People will hit this robot's stop button in a hurry, so give it a firm seat: allow 200 N straight down.

The bracket hangs on the rear flange of the deck. Measure outward from that flange's outer face and down from the deck's top. The flange is 30 deep and has two captive M4 nuts, 40 mm apart and 19 down. The button's axis is 28 out, midway between the nuts, and its panel should be level with the deck's top. The button needs a 22.3 mm hole. Its head is 40 mm across, and its nut underneath is 27 across flats.

A laptop stands 54 out, and must still lift out past the bracket. Six a year, for indoor use.

A level panel on an upright flange calls for an angle: 3 mm 5052 sheet, laser cut, with one bend of 4 mm inside radius.

The panel reaches 48 mm out. That reaches under the button's head to its edge, 28 + 20 mm, and leaves 6 mm for the laptop to pass. The leg hangs 30 mm down, as deep as the flange, and rests flat on it.

A blow of 200 N on the outer rim of the head acts 46.5 mm from the middle of the leg and makes 9.3 N m. Across the two screw holes, 47 mm of the 56 mm width remain, so the stress is at most 132 MPa against a yield of about 190.

The button's nut is 31 mm over its corners and stays 9 mm from the leg, clear of the bend. The screws sit 20 mm to either side of the button's axis, clear of its 22 mm barrel, so a key reaches them before or after the button goes in. The bracket is tumbled and anodised black.

CAD program (build123d, mm):

```python
"""Stop bracket. X points outward and Z up. The flange's outer face is at X = 88, the deck's top at Z = 0 and the button's axis at Y = -50.
DECK_TOP and STOP_SCREW_Z are heights over the floor."""

import math
from build123d import *

CLEAR = {3: 3.4, 4: 4.5, 5: 5.5, 8: 9, 12: 13}
DRILL_POINT = 118
BEND_R = {2: 2, 3: 4, 8: 12}  # inside radius by sheet thickness
DECK_TOP = 372
DECK_BACK = 88  # the deck ends here on the laptop's side, and leaves it an open bay
THICK = 3
STOP_AT, STOP_HOLE = (116, -50), 22.3  # the button's axis, and its IEC 60947 panel hole
STOP_BRACKET, STOP_SCREW_AT, STOP_SCREW_Z = (48, 30, 56), 20, 353


def facing(bearing, distance, along=0, z=0):
    """An upright place: Z points outward on that bearing, Y up."""
    return Rot(0, 0, bearing) * Location(Plane((distance, along, z), x_dir=(0, 1, 0), z_dir=(1, 0, 0)))


STOP_SCREWS = [STOP_AT[1] + s * STOP_SCREW_AT for s in (-1, 1)]


def round_corners(radius, *points):
    """Rounds the open sketch at these points."""
    fillet([vertices().sort_by_distance((*p, 0))[0] for p in points], radius)


def half_section(*points):
    """A sketch of radius and height, to be revolved about Z."""
    with BuildSketch(Plane.XZ) as section:
        Polygon(*points, align=None)
    return section.sketch


def hole_tool(*steps, point=False, mouth=0):
    """A stepped hole down from z = 0: steps of diameter and depth, a countersink of diameter mouth, and the drill's point."""
    first, last = steps[0][0] / 2, steps[-1]
    outline = [(0, 0), (mouth / 2, 0), (first, first - mouth / 2)] if mouth else [(0, 0), (first, 0)]
    for k, (d, depth) in enumerate(steps):
        outline += [(d / 2, -steps[k - 1][1])] * bool(k) + [(d / 2, -depth)]
    tip = last[0] / 2 / math.tan(math.radians(DRILL_POINT / 2)) * point
    with BuildPart() as tool:
        revolve(half_section(*outline, (0, -last[1] - tip)), Axis.Z)
    return tool.part


def cut_at(places, tool):
    with Locations(*places):
        add(tool, mode=Mode.SUBTRACT)


def bore(places, d, depth):
    cut_at(places, hole_tool((d, depth)))


def bent_strip(points, t, r, plane=Plane.XY):
    """The section of a folded sheet that lies to the left of the line through points."""
    line = [Vector(*p) for p in points]
    left = [(b - a).normalized().rotate(Axis.Z, 90) for a, b in zip(line, line[1:])]
    other = [p + (m + n) * (t / (1 + m.dot(n))) for p, m, n in zip(line, [left[0], *left], [*left, left[-1]])]
    with BuildSketch(plane) as section:
        Polygon(*line, *other[::-1], align=None)
        for k in range(1, len(line) - 1):
            inside, outside = (other[k], line[k]) if left[k - 1].cross(left[k]).Z > 0 else (line[k], other[k])
            round_corners(r, (inside.X, inside.Y))
            round_corners(r + t, (outside.X, outside.Y))
    return section.sketch


def angle_piece(foot, height, width, t):
    """A folded angle with its heel on the Y axis: the foot runs to -X, the leg up."""
    with BuildPart() as angle:
        extrude(bent_strip([(-foot, 0), (0, 0), (0, height)], t, BEND_R[t], Plane.XZ), width / 2, both=True)
        fillet(angle.faces().sort_by(Axis.Z)[-1].edges().filter_by(Axis.X), 3)
        fillet(angle.faces().sort_by(Axis.X)[0].edges().filter_by(Axis.Z), 3)
    return angle.part


with BuildPart() as bracket:
    with Locations(Pos(DECK_BACK, STOP_AT[1], 0) * Rot(0, 180, 0)):
        add(angle_piece(*STOP_BRACKET, THICK))
    bore([Pos(*STOP_AT, 0)], STOP_HOLE, THICK)
    bore([facing(0, DECK_BACK + THICK, y, STOP_SCREW_Z - DECK_TOP) for y in STOP_SCREWS], CLEAR[4], THICK)

result = bracket.part
```
